Each door of a 1:12 sideboard is opened by a knob held between two fingertips. Datum is the centre of its hole on the door's face: the hole is 2 mm across and 2.2 deep, in a door 4 mm thick. A decorative groove begins 2.3 mm to one side, and the other door's knob is centred 7 mm away on the other side. The cabinet's top ends 7.5 mm in front of the face, and the knob should stay behind that line. A careless finger can press on its head with 10 N in any direction. With two to a cabinet, 6,000 are needed a year.

I turn the knob from cherry dowel with the grain along its axis, because a short neck across the grain would snap. The head is 3.8 mm across, which leaves 3.2 mm between the two knobs for a fingertip's edge. It stands out 5 mm, safely behind the edge of the top.

Below the domed head it narrows to a 2.8 mm neck, which gives the fingers something to pull against and sits clear of the groove. The neck's end seats on the door and covers the hole's rim.

The stem is 1.9 mm across and 2 long, with 0.1 mm on the diameter and 0.2 at the bottom for glue. It is the weakest section. With 10 N sideways at the widest part of the head, 3.1 mm out, it sees 31 / 0.67 = 46 MPa, a little over half of cherry's bending strength.

CAD program (FreeCAD, mm):

```python
"""Knob."""

import math

import FreeCAD as App
import Part
from FreeCAD import Vector

FIT = 0.1  # room for glue
KNOB_D, KNOB_L, NECK_D, NECK_L = 3.8, 5, 2.8, 0.8
STEM_HOLE, STEM_L = 2, 2


def knob_outline():
    """From the tip to the door's face."""
    r = KNOB_D / 2
    mid = r * math.sqrt(0.5)
    tip = Vector(0, 0, KNOB_L)
    side = Vector(r, 0, KNOB_L - r)
    neck = Vector(NECK_D / 2, 0, NECK_L)
    foot = Vector(NECK_D / 2, 0, 0)

    # the flank leaves the round tip parallel to the axis
    dx, dz = side.x - neck.x, side.z - neck.z
    flank_r = (dx**2 + dz**2) / (2 * dx)
    half = math.atan2(dx, dz)
    flank_mid = Vector(
        side.x - flank_r * (1 - math.cos(half)), 0, side.z - flank_r * math.sin(half)
    )

    return [
        Part.Arc(tip, Vector(mid, 0, KNOB_L - r + mid), side).toShape(),
        Part.Arc(side, flank_mid, neck).toShape(),
        Part.LineSegment(neck, foot).toShape(),
    ]


axis = Part.makePolygon([Vector(NECK_D / 2, 0, 0), Vector(0, 0, 0), Vector(0, 0, KNOB_L)])
profile = Part.Face(Part.Wire(knob_outline() + axis.Edges))
knob = profile.revolve(Vector(0, 0, 0), Vector(0, 0, 1), 360)
stem = Part.makeCylinder((STEM_HOLE - FIT) / 2, STEM_L, Vector(0, 0, -STEM_L))

result = knob.fuse(stem).removeSplitter()
Part.show(result)
```
